- Closes the stern of a toy submarine, seals two propeller shafts and shields the propellers.
- Datum: stations aft from the nose tip, offsets from the centre line, mm.
- Hull: 32.8 outside at station 72; its spigot, 29.9 diameter there, tapers aft to 77. A notch in the spigot's bottom, 1.2 wide, from 75.6 to its end, clocks the tail.
- Motors: two, 7 diameter, stations 72.4 to 88.4, 8.8 each side, in a glued carrier. Its web reaches 14.2 each side and needs stops at its aft face, 81.7.
- Shafts: 0.8 diameter. Each has an O-ring 0.74 × 1.02, backed at 108.8 by the 2.43 diameter nose of a bearing bush.
- Propellers: 11.5 diameter, blades centred at 115.4, hubs starting at 112.7.
- Stern plane: 1.2 thick, 30.7 wide, at 118.7 to 123.3, carried at both ends.
- Trim rudder: vertical 3.45 pin at 108, entering from below at height −10, swinging 35 degrees each way. Its stop tab, 1.1 thick, stands 1.5 above that height and reaches 4.4 aft of the pivot.
- Trim washers: up to six M3, 0.5 thick, at 101.5, reached from below.
- Boat's width limit: 40.
- Fresh water, 5 kPa; the shafts turn at 9,700 rpm.
- Moulds may have two side slides. 100,000 a year.

Any joint near the shafts is a possible leak, so cones, glands, rings and rudder post are one ABS injection moulding. It parts in the plane of the tailplane. One slide from ahead forms the dry room and the glands, and one from astern forms the insides of the rings. That uses both slides allowed.

The body divides into two cones with 1.4 mm walls, each leaning out to its shaft. Coring stops at 107.2, which leaves 5.1 mm of solid tip for the gland. Its 2.4 mm pocket squeezes the O-ring by 22%, and a grease chamber follows on the water's side.

Rings of 13 mm bore clear the blades by 0.75 mm. The rudder's post has a 3.6 mm bore, 7.5 mm long, with a notch that limits the swing. A fluted 3.1 mm peg, 3 mm long, takes all six washers.

CAD program (build123d, mm):

```python
"""Tail with guard rings. Twin tail cones with skegs, tailplane, guard rings and rudder post, in one moulding."""

from math import cos, prod, radians, sin, tan
from build123d import *

GLUE = 0.05  # bond line
DRAFT, JOINT_DRAFT = 1, 0.6  # degrees; JOINT_DRAFT is for the clocking lug and the carrier's stops
RIB = 1.0  # ribs and boss walls
LEAD_IN = 0.3
LINE_W, LINE_D = 0.35, 0.18  # panel lines
SEAM_W, SEAM_D = 0.2, 0.08  # the fine line that carries the hull's seam along nose and tail
CLOCK_W, CLOCK_L = 1.2, 1.4  # the notches that clock nose, tail and duct; each lug is 2 x GLUE narrower
WALL = 1.3
NOSE_JOINT, TAIL_JOINT = 25.3, 72
TAIL_R = 16.4
PORT_L, PORT_W, PORT_D = 3, 1.8, 0.22
NOSE_SPIGOT = 7.5
TAIL_SPIGOT = 5
HULL_ENDS = (NOSE_JOINT - NOSE_SPIGOT, TAIL_JOINT + TAIL_SPIGOT)
SHAFT_Y, TAIL_END = 8.8, 112.3
TAIL_LINE = [(TAIL_JOINT, 0, TAIL_R), (81, 1.8, 13.9), (91, 4, 10.8), (101, 6.3, 6.9), (TAIL_END, SHAFT_Y, 1.9)]  # station, centre, radius
TAIL_WALL = 1.4  # measured across the boat
TAIL_ROOM = 107.2  # the cones are cored to here
TAIL_RINGS = (75, 90, 105.5)
TAIL_PORTS = [(78.5, 66), (85.5, 72)]
FIN_T = 1.2
FIN_FRONT, FIN_BACK = (98.8, 15.1), (123.3, 17.3)  # outer edge of the tailplane
FIN_CUT = 111.7  # front of the propellers' window
RING_X, RING_D, RING_BORE, RING_T = 115.5, 15, 13, 1.3  # rings and arms are 1 thick at least
RING_LINK = (2.1, 3.1)  # bars between the rings, above and below the tailplane
FIN_PIP = (106.6, 13.6, 1.8)  # station, offset, diameter
ARM_Y = SHAFT_Y + RING_BORE / 2 + 0.1
ARM_GUSSET = 2  # at the root of each arm
SKEG_X, SKEG_Z, SKEG_T, SKEG_R = (88, 111.3), -10, 1.1, 3
RUDDER_X = 108
RUDDER_T = 1.1
RUDDER_SWING = 35
POST_D, POST_BORE, POST_GRIP, STOP_H, STOP_R = 5.6, 3.6, 7.5, 1.5, 4.4
SHAFT_WAY = 1.2
SLEEVE_L = 8
STERN_MOTOR_X = 88.4  # front face
CARRIER_STOP_Y = 13.55  # ribs in the tail under the carrier's web
SEAL_POCKET = 2.4
SEAL_GROOVE = 1.6
SEAL_ENTRY = 3
GREASE_D, GREASE_L, GREASE_LIP = 1.6, 1.2, 0.7  # the chamber on the water's side of the ring, and the wall that keeps it
STERN_GLAND_X = TAIL_END - GREASE_LIP - GREASE_L - SEAL_GROOVE  # the end of the bearing bush's nose
WASHER_D = 7
WASHER_BORE = 3.2
WASHER_T = 0.5
WASHER_MOST = 6
TRIM_PEG_X, TRIM_SEAT = 101.5, SKEG_Z + WASHER_MOST * WASHER_T  # the washers' peg lies between the skegs, and is reached from below
FAR = 60
BOTH = (1, -1)


def slope(length, angle=DRAFT):
    return length * tan(radians(angle))


def block(x=(-FAR, 3 * FAR), y=(-FAR, FAR), z=(-FAR, FAR)):
    """A box between limits."""
    (x0, x1), (y0, y1), (z0, z1) = sorted(x), sorted(y), sorted(z)
    return Solid.make_box(x1 - x0, y1 - y0, z1 - z0, Plane((x0, y0, z0)))


def about(middle, width):
    return middle - width / 2, middle + width / 2


def turned(outline, axis="Z", at=(0, 0, 0)):
    """A solid of revolution from corners (radius, position along the axis), closed along the axis."""
    corners = [(0, outline[0][1]), *outline, (0, outline[-1][1])]
    with BuildPart() as solid:
        with BuildSketch(Plane.XZ if axis == "Z" else Plane.XY):
            with BuildLine():
                Polyline([p if axis == "Z" else p[::-1] for p in corners], close=True)
            make_face()
        revolve(axis=Axis.Z if axis == "Z" else Axis.X)
    return solid.part.moved(Pos(*at))


def peg(d, start, end, axis="Z", at=(0, 0, 0), draft=DRAFT):
    """A round of diameter d at start that widens toward end."""
    return turned([(d / 2, start), (d / 2 + slope(abs(end - start), draft), end)], axis, at)


def rib(x, length, width, tip, root, y=0, draft=DRAFT):
    """A drafted rib standing along Z, length by width at its tip."""
    grow = 2 * slope(abs(root - tip), draft)
    with BuildPart() as solid:
        for z, more in ((tip, 0), (root, grow)):
            with BuildSketch(Plane.XY.offset(z)):
                with Locations((x, y)):
                    Rectangle(length + more, width + more)
        loft(ruled=True)
    return solid.part


def prism(sketch, amount, both=False):
    """A sketch extruded on its own, as a cutter."""
    with BuildPart() as solid:
        extrude(sketch, amount, both=both)
    return solid.part


def tail_section(x):
    """Centre and radius of one tail cone, on the smooth curve through TAIL_LINE."""
    weights = [prod((x - other[0]) / (row[0] - other[0]) for other in TAIL_LINE if other is not row) for row in TAIL_LINE]
    return [sum(w * row[k] for w, row in zip(weights, TAIL_LINE)) for k in (1, 2)]


def twin_cones(stations, inset, ruled=False):
    with BuildPart() as body:
        for x in stations:
            centre, radius = tail_section(max(x, TAIL_JOINT))
            with BuildSketch(Plane.YZ.offset(x)):
                with Locations((centre, 0)):
                    Circle(radius - inset)
        loft(ruled=ruled)
        split(bisect_by=Plane.XZ, keep=Keep.BOTTOM)
        mirror(about=Plane.XZ)
    return body.part


def tail_body(inset=0, end=TAIL_END):
    return twin_cones([TAIL_JOINT + (end - TAIL_JOINT) * k / 6 for k in range(7)], inset)


def shoulder_port(x, radius, angle, side, centre=0, lean=0):
    """The cutter of a shoulder recess: upright at its top edge, running out at the bottom."""
    turn = radians(angle)
    y, z = PORT_W / 2 * sin(turn), PORT_W / 2 * cos(turn)
    with BuildPart() as cutter:
        with BuildSketch(Plane.YZ):
            Polygon((-y, z - 1.5 * PORT_D), (y, -z - PORT_D / 2), (y, z + 1), (-y, z + 1), align=None)
        extrude(amount=PORT_L / 2, both=True)
    placed = cutter.part.moved(Location((x, centre + radius * cos(turn), radius * sin(turn)), (0, lean, 0)))
    return placed if side > 0 else placed.mirror(Plane.XZ)


def gland_outline(seat, way):
    """Grease chamber and shaft's way beyond the seat of a seal ring."""
    chamber = seat + way * GREASE_L
    return [(GREASE_D / 2, seat), (GREASE_D / 2, chamber), (SHAFT_WAY / 2, chamber + way * 0.15), (SHAFT_WAY / 2, chamber + way * GREASE_LIP)]


def tail_line(x):
    """The cutter of a panel line round the tail cones."""
    centre, radius = tail_section(x + LINE_W / 2)
    with BuildPart() as cutter:
        with BuildSketch(Plane.YZ.offset(x - LINE_W / 2)):
            Rectangle(FAR, FAR)
            with Locations((centre, 0), (-centre, 0)):
                Circle(radius - LINE_D, mode=Mode.SUBTRACT)
        extrude(amount=LINE_W)
    return cutter.part


def tail_seam(side):
    """The fine ridge that carries the hull's seam aft to the tailplane."""
    points = [(x, side * (sum(tail_section(x)) + SEAM_D)) for x in range(TAIL_JOINT, int(FIN_FRONT[0]) + 2, 3)]
    with BuildPart() as ridge:
        with BuildSketch():
            with BuildLine():
                Spline(points)
                Polyline(points[-1], (points[-1][0], side * SHAFT_Y), (TAIL_JOINT, side * SHAFT_Y), points[0])
            make_face()
        extrude(amount=SEAM_W / 2, both=True)
    return ridge.part


def arm_edge(x):
    """The inner edge of an arm behind its ring."""
    return ARM_Y + slope(x - RING_X)


def rudder_notch():
    """The sector that the rudder's stop tab sweeps, about the pivot."""
    turn = radians(RUDDER_SWING)
    apex = -RUDDER_T / 2 / sin(turn)
    with BuildPart() as notch:
        with BuildSketch(Plane.XY.offset(SKEG_Z)):
            Polygon((apex, 0), *[(apex + 2 * STOP_R * cos(turn), side * 2 * STOP_R * sin(turn)) for side in (-1, 1)], align=None)
        extrude(amount=STOP_H + 0.2)
    return notch.part


with BuildSketch(Plane.XZ) as ring_side:  # the rings are thickest at the parting
    tip = RING_T / 2 - slope(RING_D)
    Polygon(*[(RING_X + dx, dz) for dx, dz in ((tip, -RING_D), (RING_T / 2, 0), (tip, RING_D), (-tip, RING_D), (-RING_T / 2, 0), (-tip, -RING_D))], align=None)
with BuildSketch(Plane.XZ) as skeg:
    Polygon((SKEG_X[0], SKEG_Z), (SKEG_X[1] - 0.2, SKEG_Z), (SKEG_X[1], -0.3), (SKEG_X[0], -0.3), align=None)
    fillet(skeg.vertices().group_by(Axis.Y)[0].sort_by(Axis.X)[-1], SKEG_R)
with BuildPart() as tail:
    add(tail_body())
    add([tail_seam(side) for side in BOTH])
    add([tail_line(x) for x in TAIL_RINGS], mode=Mode.SUBTRACT)
    for x, angle in TAIL_PORTS:
        centre, radius = tail_section(x)
        add([shoulder_port(x, radius, angle, side, centre, 14) for side in BOTH], mode=Mode.SUBTRACT)
    # tailplane: fins, two arms and the bridge between the rings
    bridge = 2 * SHAFT_Y - ARM_Y
    arm = [(x, arm_edge(x)) for x in (FIN_BACK[0], RING_X - RING_T)]
    half = [(FIN_FRONT[0] - 1.5, FIN_FRONT[1] - 2.3), FIN_FRONT, FIN_BACK, *arm, (FIN_CUT, ARM_Y - ARM_GUSSET), (FIN_CUT, bridge), (RING_X + RING_T / 2 - 0.1, bridge)]
    with BuildSketch(Plane.XY.offset(-FIN_T / 2)):
        Polygon(*[(x, -y) for x, y in half], *half[::-1], align=None)
    extrude(amount=FIN_T)
    for side in BOTH:
        shaft = (0, side * SHAFT_Y, 0)
        ring = peg(RING_D, FIN_CUT, FIN_BACK[0], "X", shaft, 0) - peg(RING_BORE, FIN_CUT, FIN_BACK[0], "X", shaft, 0)
        link = block(x=(FIN_CUT, FIN_BACK[0]), y=about(0, 2 * SHAFT_Y - RING_BORE), z=[side * z for z in RING_LINK])
        add([part & prism(ring_side.sketch, FAR, both=True) for part in (ring, link)])
        x, y, d = FIN_PIP
        add(turned([(d / 2, 0), (d / 2, FIN_T / 2), (d / 3, FIN_T / 2 + 0.3), (d / 8, FIN_T / 2 + 0.45)], at=(x, side * y, 0)))
        add(rib(TAIL_END, FAR, SKEG_T, SKEG_Z - 1, 0, side * SHAFT_Y) & prism(skeg.sketch, FAR, both=True))
    # rudder post with its web, two stop ears, bore and notch
    post, r, top = (RUDDER_X, 0, 0), POST_BORE / 2, SKEG_Z + POST_GRIP
    add([peg(POST_D, SKEG_Z, 0, at=post), rib(RUDDER_X - 7, 14, RIB, TRIM_SEAT, 0)])
    for side in BOTH:
        ear = rib(STOP_R / 2, STOP_R, RIB, SKEG_Z, 0, side * (RUDDER_T + RIB) / 2)
        add(ear.moved(Location(post, (0, 0, side * RUDDER_SWING))))
    add(turned([(r + LEAD_IN, SKEG_Z), (r, SKEG_Z + LEAD_IN), (r, top), (r + 0.3, top + 0.3), (r + 0.36, 1)], at=post), mode=Mode.SUBTRACT)
    add(rudder_notch().moved(Pos(*post)), mode=Mode.SUBTRACT)
    # the trim washers lie on the web and a rib across it, round a fluted peg
    add(rib(TRIM_PEG_X, RIB, WASHER_D - RIB, TRIM_SEAT, 0))
    shank = (WASHER_BORE - 2 * GLUE) / 2
    flutes = rib(TRIM_PEG_X, RIB, WASHER_D, TRIM_SEAT, SKEG_Z, draft=-DRAFT) + rib(TRIM_PEG_X, WASHER_D, RIB, TRIM_SEAT, SKEG_Z, draft=-DRAFT)
    add(flutes & turned([(shank - LEAD_IN, SKEG_Z), (shank, SKEG_Z + LEAD_IN), (shank, TRIM_SEAT)], at=(TRIM_PEG_X, 0, 0)))
    # the dry room, less the lug that clocks it on the hull and the stops for the carrier
    lug_x, along = HULL_ENDS[1] - CLOCK_L + 0.3, Rot(0, 90, 0)
    lug = rib(tail_section(lug_x)[1] - TAIL_WALL + 1, 4, CLOCK_W - 2 * GLUE, lug_x, TAIL_RINGS[1], draft=JOINT_DRAFT)
    stops = [rib(0, RIB, 4, STERN_MOTOR_X - SLEEVE_L + WALL, FIN_FRONT[0], side * (CARRIER_STOP_Y + 2), JOINT_DRAFT) for side in BOTH]
    add(tail_body(TAIL_WALL, TAIL_ROOM) - [part.moved(along) for part in (lug, *stops)], mode=Mode.SUBTRACT)
    # the shafts' glands are in the tail itself, so that no cement stands between them and the water
    r, seat = SEAL_POCKET / 2, STERN_GLAND_X + SEAL_GROOVE
    for side in BOTH:
        add(turned([(SEAL_ENTRY / 2, TAIL_ROOM - 0.6), (SEAL_ENTRY / 2, TAIL_ROOM), (r, TAIL_ROOM + 0.6), (r, seat), *gland_outline(seat, 1)], "X", (0, side * SHAFT_Y, 0)), mode=Mode.SUBTRACT)

result = tail.part
```
